- Fills one of two openings in a framed chest door that drops open.
- The opening measures 227 mm wide and 238 mm high.
- All four frame edges have a groove 6.2 mm wide and 10 mm deep. Its centre is 11 mm behind the door's front face.
- Oak mouldings and corner pieces are glued all round the front face, with their grain in several directions.
- Shoes rub against the rear.
- Load: a hand pushing the door shut, up to 50 N.
- Air in the house is dry in winter and humid in summer.
- The door is stained and varnished as a whole, so the middle of the panel shows.
- 600 a year, two to each door.

Trim glued in several directions rules out solid oak. A solid panel would move almost 4 mm over this height at 1.5 %, and would split or shed the trim. Oak-veneered plywood stays nearly constant in size and still shows oak in the middle.

The stock thickness of 6 mm slides into the 6.2 mm grooves without machining a tongue. Plywood sold as 6 mm may run a few tenths over, so the stock is gauged before it is cut, and none above 6.1 mm is used. The sheet is 244 x 255 mm, so each edge sits 8.5 mm deep and keeps 1.5 mm free at the groove's bottom. That gap takes up movement of the frame and lets the joints close fully. The panel is left unglued in the grooves.

Both faces are plain, which gives the trim a flat bed, and the router only has to cut the outline.

The part in FreeCAD (millimetres):

```python
"""Panel. Oak-veneered plywood, so that the mouldings may be glued across its grain.

The front face is at y = 0, which is 8 mm behind the door's front face, and y runs back.
x (across) and z (up) start from the panel's middle.
"""

import FreeCAD as App
import Part
from FreeCAD import Vector

CASE_W = 700
FLAP_LOW = 102
FLAP_HIGH = 462
TOP_RAIL_W, BOTTOM_RAIL_W, STILE_W = 70, 52, 82
OPENING_W, OPENING_H = (CASE_W - 3 * STILE_W) / 2, FLAP_HIGH - FLAP_LOW - TOP_RAIL_W - BOTTOM_RAIL_W
PANEL_T = 6
GROOVE_DEPTH = 10
PANEL_ROOM = 1.5

tongues = 2 * (GROOVE_DEPTH - PANEL_ROOM)
width = OPENING_W + tongues
height = OPENING_H + tongues
result = Part.makeBox(width, PANEL_T, height, Vector(-width / 2, 0, -height / 2))
Part.show(result)
```
